Water must not follow an encoder cable into a motor. A soft seal is needed between the cable, the motor's cover and a clamping cap, 20,000 a year.

- Cable: round jacket, 6 mm, which ends inside the seal. Four cores of 0.8 mm go on into the motor.
- Cover: flat face with a 7 mm hole through a wall of about 4.3 mm. The hole's edge must not chafe the cores.
- Cap: screwed down onto the cover's face. Its round seat is 6 mm deep, 10.8 mm wide at the cover and 10.6 mm at the bottom, where the cable leaves by a 6.4 mm hole.
- Two small screws close the cap until it stops.
- Dust and immersion outside, oil mist, 80 °C.
- The seal is slid along the cable by hand.

Closing the cap has to do two jobs: seal on the cover and seal on the jacket. So I make the rubber slightly too big for its seat and let the cap drive it inward.

The body is 10 mm across and 7 mm long, and the 6 mm seat shortens it by 14%. Its volume is then 2 to 3% more than the room that the jacket and the core hole leave in the seat. Rubber hardly compresses, so the surplus, about 10 mm³, must bulge into the core hole, which the four cores leave mostly empty, and into the 0.2 mm gap round the cable where it leaves the cap. These ways out are narrow enough that the rubber still presses on the cable, the cap and the cover's face, and they let the cap close until it stops. The bore is 5.4 mm, so it already grips the 6 mm jacket before clamping.

A floor 1.5 mm thick stops the jacket. The cores pass on through a 4.1 mm hole and a collar, 7 mm across and 3.6 mm long, which lines the cover's hole to within 0.7 mm of its inner end and keeps the cores off its edge.

Nitrile stands oil and 80 °C. It is pressed and cured in a mould that parts beside one end, so no flash lies on a sealing face.

CAD program (OpenSCAD, mm):

```openscad
// Signal grommet. As moulded, before it is squeezed. The jacket ends on its floor, and the cores go on through the collar.

$fn = 96;

SIGNAL_D = 6;
SIGNAL_GROMMET_L = 7;
SIGNAL_COLLAR_L = 3.6;
SIGNAL_HOLE = 7;
GROMMET_GRIP = 0.3;
GROMMET_WALL = 2.3;
GROMMET_FLOOR = 1.5;
GROMMET_HOLE = 4.1;
RIM_RADIUS = 0.5;

bore = SIGNAL_D / 2 - GROMMET_GRIP;
rim = bore + GROMMET_WALL;
hole = GROMMET_HOLE / 2;
collar = SIGNAL_HOLE / 2;

// A quarter arc about (r, z), counterclockwise from the angle start.
function arc(r, z, radius, start) =
    let (steps = $fn / 4)
    [for (i = [0:steps])
        let (a = start + 90 * i / steps)
        [r + radius * cos(a), z + radius * sin(a)]];

module rubber() {
    rotate_extrude()
        polygon(concat(
            [[hole, -SIGNAL_COLLAR_L], [collar, -SIGNAL_COLLAR_L], [collar, 0]],
            arc(rim - RIM_RADIUS, RIM_RADIUS, RIM_RADIUS, -90),
            arc(rim - RIM_RADIUS, SIGNAL_GROMMET_L - RIM_RADIUS, RIM_RADIUS, 0),
            [[bore, SIGNAL_GROMMET_L], [bore, GROMMET_FLOOR], [hole, GROMMET_FLOOR]]
        ));
}

rubber();
```
